A small gear motor swings a robot's wrist. Its output lies deeper than the cheek that it drives, and this part bridges the gap and passes the drive on. The datum is the output's face.

- Output: 35 mm across, six M3 threads on a 27 mm circle from 30°, and three 3 mm dowels on a 17 mm circle from 0°, standing out 9 mm.
- Cheek: a flat face 6 mm away, with screw holes on the same circle. The dowels run on into it.
- The part turns inside 37 mm holes in the fixed ring and side plate.
- Torque: up to 14 N m in both directions.
- The cheek must run true to the output, and small errors in the dowels' spacing must not jam the assembly.
- Indoors. 300 a year.

Three dowels in three round holes would bind at the first error of spacing. Here each enters a radial slot, 3.05 mm wide with 1 mm of run. Each slot holds its dowel sideways only, so the three together centre the disc and fix its angle.

The drive passes by friction. Six stainless M3 screws (A2-70) run through the cheek and the disc into the output. Tightened to 1 N m, each clamps with about 1.6 kN. At a friction of 0.15 they hold 6 × 1600 × 0.15 × 0.0135 = 19 N m, against 14. The faces must be dry and free of grease.

The dowels only place the disc, and can't stand in for the screws. Alone, each would take 14 / (3 × 0.0085) = 0.55 kN. A round dowel meets the slot's flat wall along a line, so even spread over all 6 mm that presses at about 1 GPa, and 6061 aluminium starts to dent below 0.5 GPa.

The disc is 34.5 mm across, so it turns with 1.25 mm of air in the 37 mm holes. It is turned to 6 mm with parallel faces, as any taper would tilt the wrist, then drilled 3.4 mm for the screws and slotted.

CAD program (FreeCAD, mm):

```python
"""Wrist spacer."""

import FreeCAD as App
import Part
from FreeCAD import Vector
from math import atan2, cos, degrees, radians, sin

CLEAR = {2: 2.4, 3: 3.4, 4: 4.5}
LEAD_IN, SMALL_LEAD_IN = 0.5, 0.3
SLOT_PLAY, SLOT_RUN = 0.05, 1  # the three dowels enter radial slots, so that no error of pitch binds them
SMALL_PROUD = 0.5
OUTPUT_D = 35


def circle_of(count, d, start=0.0):
    return [(d / 2 * cos(radians(start + k * 360 / count)), d / 2 * sin(radians(start + k * 360 / count))) for k in range(count)]


SMALL_OUT = dict(m=3, screws=circle_of(6, 27, 30), pins=circle_of(3, 17))
PLATE_IN = 29
CHEEK_IN = 33
WRIST_RING_T = 2.5
SMALL_FACE = -PLATE_IN + WRIST_RING_T


def spin(profile):
    """Revolves (radius, z) points about Z."""
    points = [Vector(r, 0, z) for r, z in profile]
    face = Part.Face(Part.makePolygon(points + points[:1]))
    return face.revolve(Vector(0, 0, 0), Vector(0, 0, 1), 360)


def bush(bore, outside, start, end, edge=LEAD_IN):
    """The profile of a ring or disc with chamfered outer edges."""
    r = outside / 2
    return [(bore / 2, start), (r - edge, start), (r, start + edge), (r, end - edge), (r - edge, end), (bore / 2, end)]


def slot_wire(width, z):
    """The outline of a slot along X, centred on Z."""
    r, h = width / 2, SLOT_RUN / 2
    a, b = Vector(-h, -r, z), Vector(h, -r, z)
    c, d = Vector(h, r, z), Vector(-h, r, z)
    return Part.Wire([
        Part.LineSegment(a, b).toShape(),
        Part.Arc(b, Vector(h + r, 0, z), c).toShape(),
        Part.LineSegment(c, d).toShape(),
        Part.Arc(d, Vector(-h - r, 0, z), a).toShape(),
    ])


def dowel_slots(piece, points, d, depth):
    """Slots along the rays from the centre, with a lead-in: they hold a dowel across them only."""
    width = d + SLOT_PLAY
    slot = Part.Face(slot_wire(width, 0)).extrude(Vector(0, 0, depth))
    mouth = Part.makeLoft([slot_wire(width + 2 * SMALL_LEAD_IN, 0), slot_wire(width, SMALL_LEAD_IN)], True, True)
    for x, y in points:
        place = App.Placement(Vector(x, y, 0), App.Rotation(Vector(0, 0, 1), degrees(atan2(y, x))))
        for tool in (slot, mouth):
            piece = piece.cut(tool.transformed(place.toMatrix()))
    return piece


SPACER_D = OUTPUT_D - 0.5
WRIST_SPACER_L = CHEEK_IN + SMALL_FACE - SMALL_PROUD
WRIST_SPACER = bush(0, SPACER_D, 0, WRIST_SPACER_L)
profile = WRIST_SPACER
length = WRIST_SPACER_L
out = SMALL_OUT

piece = spin(profile)
for x, y in out["screws"]:
    piece = piece.cut(Part.makeCylinder(CLEAR[out["m"]] / 2, length, Vector(x, y, 0)))
piece = dowel_slots(piece, out["pins"], out["m"], length)

result = piece
Part.show(result)
```
